- Needed: the lid over the battery and four motors of a small indoor drone, 300,000 a year.
- Datum: the frame's flat deck, z = 0 upward. The deck is a disc of radius 16.4 mm with four diagonal arms, 3.6 mm wide, to round ends, 8.3 mm across, about the motors at (±23, ±23).
- Each 6 mm motor can stands up to z = 3.5 and must not climb out; its 0.8 mm shaft goes on up.
- The battery, 24.5 x 17.5 mm along x and y, is pressed up by foam. Stop it at z = 4.
- Propellers sweep 17 mm about each motor axis, from z = 5.3 up.
- Four 1.4 mm tapping screws rise at (±21.3, ±17.5) to z = 3.3, each through a lug of the deck that is rounded 1.7 mm about the screw and runs into the arm and its round end.
- Thin leads leave in open grooves at x = 0, front and rear; hold them down just outside the disc.
- Propellers are anticlockwise at front left and rear right, clockwise at the others. Show the assembler which goes where.
- Red mirror look, low mass.

One ABS moulding can close the battery bay, the arms and all four motors. It follows the deck's outline with 1 mm walls and parts at the seam, so it needs no slides.

Outside radius 10.7 mm the roof's flat underside lies at z = 4 and stops the battery near its ends. Its top ring is at z = 5, under the blades; only the middle, inside radius 11.7 mm and clear of the sweep, domes up by 2 mm more. The arms fall away toward the motors.

Each motor gets a cap with a 6.3 mm seat that ends at z = 3.6, so the can has 0.1 mm of end play. A 3 mm hole passes the shaft but not the can. The cap's top is at z = 4.75, 0.55 mm below the propeller.

Screw bosses have 1.1 mm pilots 3.8 mm deep, so the screws do not bottom. Lugs front and rear shut the lead grooves. One pip beside a cap means anticlockwise, two clockwise; the pattern repeats after half a turn, so the cover fits either way round.

The part in CadQuery (millimetres):

```python
"""Hub cover."""

import math
import cadquery as cq

DECK_Z = 19  # seam between frame and hub cover
WALL = 1
DRAFT = 1
MOTOR_XY = 23
MOTOR_R = MOTOR_XY * math.sqrt(2)
QUADRANTS = [(-1, -1), (1, -1), (1, 1), (-1, 1)]  # front left, front right, rear right, rear left
LEAD_IN = 0.3
HUB_R = 16.4
ARM_W = 3.6
ARM_ROOT_R = 3
COVER_SCREW_XY, COVER_BOSS_D = (21.3, 17.5), 3.4
SPOT_FACE_Z = 16.3
COVER_H, COVER_DRAFT, COVER_EDGE_R = 5, 3, 0.7
COVER_DOME_R, COVER_DOME_RISE = 11.7, 2
COVER_BROW_R, COVER_BROW_BLEND = 17.5, 10  # where the arms begin to fall
COVER_ARM_END_H = 2.2  # where the arm's slope ends, inside the cap
CAP_D, CAP_TOP, CAP_HOLE_D, CAP_EDGE_R = 8.5, 1.25, 3, 0.8
CAP_PLAY, CAP_END_PLAY = 0.3, 0.1  # round the motor's can and over it
COVER_BOSS_H = 4.5
LUG_W, LUG_R, LUG_H = 6, 18.6, 1.8
MOTOR_D, MOTOR_L, MOTOR_Z = 6, 15, 7.5  # 0615 coreless motor
CASE_SCREW_L = 6
PILOT_D, PILOT_SPARE = 1.1, 0.5


def tan(degrees):
    return math.tan(math.radians(degrees))


def mirrored(xy):
    """The place xy in each quadrant."""
    return [(sx * xy[0], sy * xy[1]) for sx, sy in QUADRANTS]


def turned(corners):
    """The solid of revolution about z of a section (r, z)."""
    return cq.Workplane("XZ").polyline(corners).close().revolve(360, (0, 0, 0), (0, 1, 0))


def pilot(diameter, floor):
    """A cored hole for a tapping screw, with a lead-in at its mouth."""
    r, lead_in = diameter / 2, LEAD_IN / 2
    return turned([(0, 0), (r + lead_in, 0), (r, lead_in), (r, floor), (0, floor)])


def hub_plan(radius, arm_width, root_radius, reach, z):
    """The round hub with four diagonal arms, as a wire at height z."""
    side = arm_width / 2
    # Centre of the root fillet, along and across the arm
    root_v = side + root_radius
    root_u = math.sqrt((radius + root_radius) ** 2 - root_v**2)
    bearing = math.atan2(root_v, root_u)
    hub_u, hub_v = radius * math.cos(bearing), radius * math.sin(bearing)
    middle = 3 * math.pi / 4 - bearing / 2
    mid_u = root_u + root_radius * math.cos(middle)
    mid_v = root_v - root_radius * math.sin(middle)
    half = radius / math.sqrt(2)

    def at(angle, u, v):
        c, s = math.cos(math.radians(angle)), math.sin(math.radians(angle))
        return (u * c - v * s, u * s + v * c)

    plan = cq.Workplane("XY", origin=(0, 0, z)).moveTo(*at(45, hub_u, -hub_v))
    for angle in (45, 135, 225, 315):
        plan = (
            plan.threePointArc(at(angle, mid_u, -mid_v), at(angle, root_u, -side))
            .lineTo(*at(angle, reach, -side))
            .lineTo(*at(angle, reach, side))
            .lineTo(*at(angle, root_u, side))
            .threePointArc(at(angle, mid_u, mid_v), at(angle, hub_u, hub_v))
            .threePointArc(at(angle, half, half), at(angle, hub_v, hub_u))
        )
    return plan.close().val()


def tapered_hub(radius, arm_width, root_radius, height):
    """The hub and its arms up to the height, the walls leaning in by the cover's draft."""
    lean = height * tan(COVER_DRAFT)
    foot = hub_plan(radius, arm_width, root_radius, MOTOR_R, 0)
    top = hub_plan(radius - lean, arm_width - 2 * lean, root_radius + lean, MOTOR_R - lean, height)
    return cq.Workplane(obj=cq.Solid.makeLoft([foot, top], True))


def cover_roof(inset=0):
    """The cover's top: a shallow dome in a flat ring, falling away along the arms."""
    ring, edge = COVER_H - inset, COVER_DOME_R - inset
    crown = ring + COVER_DOME_RISE
    dome_r = (edge**2 + COVER_DOME_RISE**2) / (2 * COVER_DOME_RISE)
    half = math.asin(edge / dome_r) / 2
    fall = math.atan2(COVER_H - COVER_ARM_END_H, MOTOR_R + WALL - COVER_BROW_R)
    blend = (COVER_BROW_BLEND - inset) * math.tan(fall / 2)
    return (
        cq.Workplane("XZ")
        .moveTo(0, crown)
        .threePointArc((dome_r * math.sin(half), crown - dome_r * (1 - math.cos(half))), (edge, ring))
        .lineTo(COVER_BROW_R - blend, ring)
        .tangentArcPoint(
            (COVER_BROW_R + blend * math.cos(fall), ring - blend * math.sin(fall)), relative=False
        )
        .lineTo(MOTOR_R + WALL, COVER_ARM_END_H - inset)
        .lineTo(MOTOR_R + WALL, 0)
        .lineTo(0, 0)
        .close()
        .revolve(360, (0, 0, 0), (0, 1, 0))
    )


def screw_lugs():
    """The lugs for the cover screws, each in the corner between an arm and its cap."""
    inner = COVER_SCREW_XY[1] + WALL
    return (
        cq.Workplane("XY")
        .polyline([COVER_SCREW_XY, (MOTOR_XY, MOTOR_XY), (inner, inner)])
        .close()
        .offset2D(COVER_BOSS_D / 2)
        .extrude(COVER_BOSS_H, taper=DRAFT)
        .mirror("XZ", union=True)
        .mirror("YZ", union=True)
    )


def cover_skin():
    cap_h = MOTOR_Z + MOTOR_L + CAP_TOP - DECK_Z
    skin = (
        tapered_hub(HUB_R, ARM_W, ARM_ROOT_R, COVER_H + COVER_DOME_RISE + WALL)
        .intersect(cover_roof())
        .faces()
        .filter(
            lambda face: abs(face.normalAt().z) < 0.5
            and math.hypot(face.Center().x, face.Center().y) < MOTOR_R - WALL
        )
        .edges()
        .filter(lambda edge: edge.BoundingBox().zmin > WALL)
        .fillet(COVER_EDGE_R)
    )
    cap = (
        turned([(0, 0), (CAP_D / 2, 0), (CAP_D / 2 - cap_h * tan(DRAFT), cap_h), (0, cap_h)])
        .faces(">Z")
        .edges()
        .fillet(CAP_EDGE_R)
    )
    for x, y in mirrored((MOTOR_XY, MOTOR_XY)):
        skin = skin.union(cap.translate((x, y, 0)))
    skin = skin.union(screw_lugs())
    # Lugs that shut the sensor leads into their grooves
    oblong = cq.Sketch().rect(LUG_W, 2 * LUG_R).vertices().fillet(WALL)
    return skin.union(cq.Workplane("XY").placeSketch(oblong).extrude(LUG_H, taper=COVER_DRAFT))


def make_hub_cover():
    """It fits either way round, and nothing of it reaches down among the cell and the leads."""
    seat_r, seat_h = (MOTOR_D + CAP_PLAY) / 2, MOTOR_Z + MOTOR_L + CAP_END_PLAY - DECK_Z
    hollow = tapered_hub(
        HUB_R - WALL, ARM_W - 2 * WALL, ARM_ROOT_R + WALL, COVER_H + COVER_DOME_RISE
    ).intersect(cover_roof(WALL))
    cover = cover_skin().cut(hollow)
    seat = turned(
        [
            (0, 0),
            (seat_r + LEAD_IN, 0),
            (seat_r + seat_h * tan(DRAFT), LEAD_IN),
            (seat_r, seat_h),
            (CAP_HOLE_D / 2, seat_h),
            (CAP_HOLE_D / 2, COVER_H),
            (0, COVER_H),
        ]
    )
    for x, y in mirrored((MOTOR_XY, MOTOR_XY)):
        cover = cover.cut(seat.translate((x, y, 0)))
    screw = pilot(PILOT_D, SPOT_FACE_Z + CASE_SCREW_L + PILOT_SPARE - DECK_Z)
    for x, y in mirrored(COVER_SCREW_XY):
        cover = cover.cut(screw.translate((x, y, 0)))
    return cover


result = make_hub_cover()
```
